Through a round opening in its lid, a filling machine's product hopper can be inspected and cleaned by hand. Design the loose cover for that opening.

- Opening: a collar, 316 mm inside and 320 mm outside, stands 16 mm above the flat lid. Its upper edge is level.
- The cover rests there by its own weight, and is lifted by a knob on an M6 stud at its centre.
- The machine is hosed from all sides. No water may run into the product, neither past the edge nor at the knob.
- The underside faces shampoo, lotion or liquid food, and is rinsed at 80 °C. It should have no seams or corners that hold residue.
- We need 60 a year.

A round cap with a skirt, and no seam, is what spinning makes from a flat blank. It needs only a simple former, which 60 pieces a year can bear. The material is 316L, for product and hot rinse, 1.5 mm thick.

The top is flat to a radius of 163 mm, 3 mm beyond the collar, so the cover lies on the edge and not on its own bend. Outside the collar the skirt hangs about 12.5 mm below that edge. Water drips off there and would have to climb to get in. The skirt ends about 3 mm above the lid, so it never carries the cover.

At its lower edge the skirt stands 9 mm off the collar, so the cover can be dropped on without aiming. The skirt flares by 12°, which also lets it come off the former. The bend's inside radius is 4 mm and wipes clean.

There is no hole for the knob: its stud is welded on top.

The model, in build123d:

```python
"""Manway cover. A spun cap without a hole, whose skirt sheds water outside the collar. Lies on its face."""

import math
from build123d import *

Z = Vector(0, 0, 1)


def outline(points):
    """A face through corners (u, v) or (u, v, radius)."""
    corners, ends = [Vector(p[0], p[1]) for p in points], []
    for k, (p, here) in enumerate(zip(points, corners)):
        if len(p) < 3 or not p[2]:
            ends.append([here])
            continue
        back, ahead = (corners[k - 1] - here).normalized(), (corners[(k + 1) % len(points)] - here).normalized()
        half = math.acos(back.dot(ahead)) / 2
        leg = p[2] / math.tan(half)
        ends.append([here + back * leg, here + (back + ahead).normalized() * (p[2] / math.sin(half) - p[2]), here + ahead * leg])
    edges = []
    for before, this in zip(ends[-1:] + ends, ends):
        if (this[0] - before[-1]).length > 1e-6:
            edges.append(Edge.make_line(before[-1], this[0]))
        if len(this) == 3:
            edges.append(Edge.make_three_point_arc(*this))
    return Face(Wire(edges))


def folded(line, t, r=None):
    """The section of a sheet that lies left of a line of corners, bent to the inside radius r, or a corner's own."""
    corners = [Vector(p[0], p[1]) for p in line]
    lefts = [Z.cross(b - a).normalized() for a, b in zip(corners, corners[1:])]
    near, far = [], []
    for p, here, a, b in zip(line, corners, lefts[:1] + lefts, lefts + lefts[-1:]):
        inner, turn = p[2] if len(p) > 2 else r or t, a.cross(b).Z
        radii = (0, 0) if abs(turn) < 1e-9 else (inner + t, inner) if turn > 0 else (inner, inner + t)
        there = here + (a + b) * (t / (1 + a.dot(b)))
        near.append((here.X, here.Y, radii[0]))
        far.append((there.X, there.Y, radii[1]))
    return near + far[::-1]


def turned(points, mode=Mode.ADD, place=Location()):
    """A profile of corners (radius, z), revolved about the z axis of a place."""
    revolve(place * Plane.XZ.location * outline(points), Axis.Z.located(place), mode=mode)


HOPPER_T = 2
LID_GAP = 3
MANWAY_D = 316
MANWAY_SKIRT = 14
MANWAY_T = 1.5

r = MANWAY_D / 2 + HOPPER_T + MANWAY_T + 2 * LID_GAP
with BuildPart() as cover:
    turned(folded([(0, 0), (r, 0), (r + 3, MANWAY_SKIRT)], MANWAY_T, 4))

result = cover.part
```
